Each rear wheel of a robotic mower overhangs the side of a sealed chassis. This part joins gearmotor to chassis, supports the shaft near the wheel and keeps water out. The datum is the chassis's joint face, on the axle's line, outward positive.

- Chassis: wall at −9 mm, falling back to −11 mm lower down, a flat ring 44.4 to 52 mm across, and bosses 8.6 mm wide for 4.2 mm thread-forming screws at ±26 mm fore and aft, ±19 mm up and down.
- Gearmotor: 42 mm across, its face at 0, with a pilot 25 mm wide and 1.5 mm high, and four M3 threads on a 35 mm circle, at 45°, for sealing screws with an O-ring under the head.
- Shaft: 12 mm, sliding fit in its bearing, then bonded there with retaining compound.
- The wheel's hub starts at 19 mm; from 21 to 87 mm radius the wheel's back is at 15 mm.
- Wheel load: 30 N, in knocks 300 N, at 29.5 mm.
- Hose jets to IPX5, mud.

60,000 a year are needed.

The shaft needs its support as far out as the hub allows, with a seal beyond it. I put a 6801 bearing at 4 to 9 mm and a 12 × 22 × 7 lip seal outside it, in a nose that ends at 17 mm, 2 mm short of the hub.

The nose is 28.4 mm across at its foot. That leaves about 3 mm of wall round the seal, and 0.5 mm to the heads of the M3 screws. An O-ring groove in the inner face seals on the chassis ring. The four M3 holes open inside that ring, so their screws must seal under their heads.

A 300 N knock at 29.5 mm pulls each lower screw with about 300 × 29.5 / (2 × 38) = 116 N. Glass-filled nylon takes that in a plate 4 mm thick, with a skirt that stiffens its edge and shields the joint.

It is moulded with stepped bores. The bearing's seat is then bored to P7, which grips the ring by 0.005 to 0.035 mm, since moulding shrinkage wouldn't hold a press fit.

The part in FreeCAD (millimetres):

```python
"""Drive housing. z runs outward along the axle from the mower's centre line, so the brief's datum lies at z = 133; x is fore and aft, y is up."""

import math
import FreeCAD as App
import Part
from FreeCAD import Vector


def polar(radius, degrees, centre=(0, 0)):
    return centre[0] + radius * math.cos(math.radians(degrees)), centre[1] + radius * math.sin(math.radians(degrees))


def circle_of(radius, count, start=0, centre=(0, 0)):
    return [polar(radius, start + 360 * k / count, centre) for k in range(count)]


LEAD_IN = 0.5  # the chamfer at the mouth of a seat and on what enters it
CLEAR = {3: 3.4, 3.5: 4, 4: 4.6, 4.2: 4.8}  # clearance holes, by the screw's diameter
RIM = [(80, -345, 18), (88, -96, 20), (124, -42, 22), (124, 42, 22), (90, 78, 22)]  # half the chassis's outline in plan: x, y, corner radius; only its side wall, at 124, is used here
O_CORD, O_GROOVE = 1.5, (2.2, 1.15)  # all O-rings; groove: width, depth
HOUSING_RING = 46
HOUSING, HOUSING_X, HOUSING_T, HOUSING_SCREWS = (68, 59, 8), 133, 4, (26, 19)
GEARBOX_PCD = 35
GEARBOX_PILOT = 25
BEARING_D = 21
BEARING_X, SEAL_X = HOUSING_X + HOUSING_T, HOUSING_X + HOUSING_T + 5.5


def tan(degrees):
    return math.tan(math.radians(degrees))


def outline(width, length, radius, z, inset=0):
    """The closed wire of a rectangle with rounded corners at height z, moved in by inset."""
    x, y = width / 2 - radius, length / 2 - radius
    arcs = [[Vector(*polar(radius - inset, start + turn, centre), z) for turn in (0, 45, 90)]
            for start, centre in ((-90, (x, -y)), (0, (x, y)), (90, (-x, y)), (180, (-x, -y)))]
    edges = []
    for arc, following in zip(arcs, arcs[1:] + arcs[:1]):
        edges.append(Part.Arc(*arc).toShape())
        edges.append(Part.LineSegment(arc[-1], following[0]).toShape())
    return Part.Wire(edges)


def drafted(size, start, end, draft=1, inset=0):
    """The prism on one outline, from start to end along z; its far end is smaller by the draft."""
    ends = [outline(*size, at, inset + abs(at - start) * tan(draft)) for at in (start, end)]
    return Part.makeLoft(ends, True, True)


def peg(at, start, end, d, draft=1):
    """A boss, or the pin that cores a hole: d across at start, thinner by the draft toward end."""
    length = abs(end - start)
    return Part.makeCone(d / 2, d / 2 - length * tan(draft), length,
                         Vector(at[0], at[1], start), Vector(0, 0, math.copysign(1, end - start)))


def revolved(corners):
    """The solid of revolution about z, from corners (r, z)."""
    points = [Vector(r, 0, z) for r, z in corners]
    face = Part.Face(Part.makePolygon(points + points[:1]))
    return face.revolve(Vector(0, 0, 0), Vector(0, 0, 1), 360)


def o_groove(bore, face, into):
    """The groove for an O-ring of that bore, in the face at z."""
    wide, deep = O_GROOVE
    middle = (bore + O_CORD) / 2
    return revolved([(middle - wide / 2, face), (middle + wide / 2, face),
                     (middle + wide / 2, face + into * deep), (middle - wide / 2, face + into * deep)])


def eased(solid, radius):
    """A prism with the edge of its top rounded."""
    top = max(solid.Faces, key=lambda f: f.CenterOfMass.z)
    return solid.makeFillet(radius, top.Edges)


def housing_screws():
    return [(i * HOUSING_SCREWS[0], j * HOUSING_SCREWS[1]) for i in (1, -1) for j in (1, -1)]


outer, hub_end = HOUSING_X + HOUSING_T, SEAL_X + 7.5
housing = eased(drafted(HOUSING, RIM[2][0], outer), 2)
housing = housing.fuse(peg((0, 0), outer, hub_end, 28.4)).removeSplitter()
housing = housing.cut(drafted(HOUSING, RIM[2][0], HOUSING_X, 1, 2.3))
# steps for the gearbox's pilot, the bearing 6801 (bored P7) and the shaft seal 12 x 22 x 7
housing = housing.cut(revolved([
    (0, HOUSING_X), (GEARBOX_PILOT / 2 + 0.1 + LEAD_IN, HOUSING_X), (GEARBOX_PILOT / 2 + 0.1, HOUSING_X + LEAD_IN),
    (GEARBOX_PILOT / 2 + 0.1, HOUSING_X + 1.7), (9, HOUSING_X + 1.7), (9, BEARING_X), (BEARING_D / 2, BEARING_X), (BEARING_D / 2, SEAL_X - 0.3),
    (10.94, SEAL_X), (11.01, hub_end - 0.5), (11.4, hub_end), (0, hub_end)]))
housing = housing.cut(o_groove(HOUSING_RING, HOUSING_X, 1))
housing = housing.cut([peg(at, outer, HOUSING_X, CLEAR[4.2]) for at in housing_screws()]
                      + [peg(at, outer, HOUSING_X, CLEAR[3]) for at in circle_of(GEARBOX_PCD / 2, 4, 45)])

result = housing.removeSplitter()
Part.show(result)
```
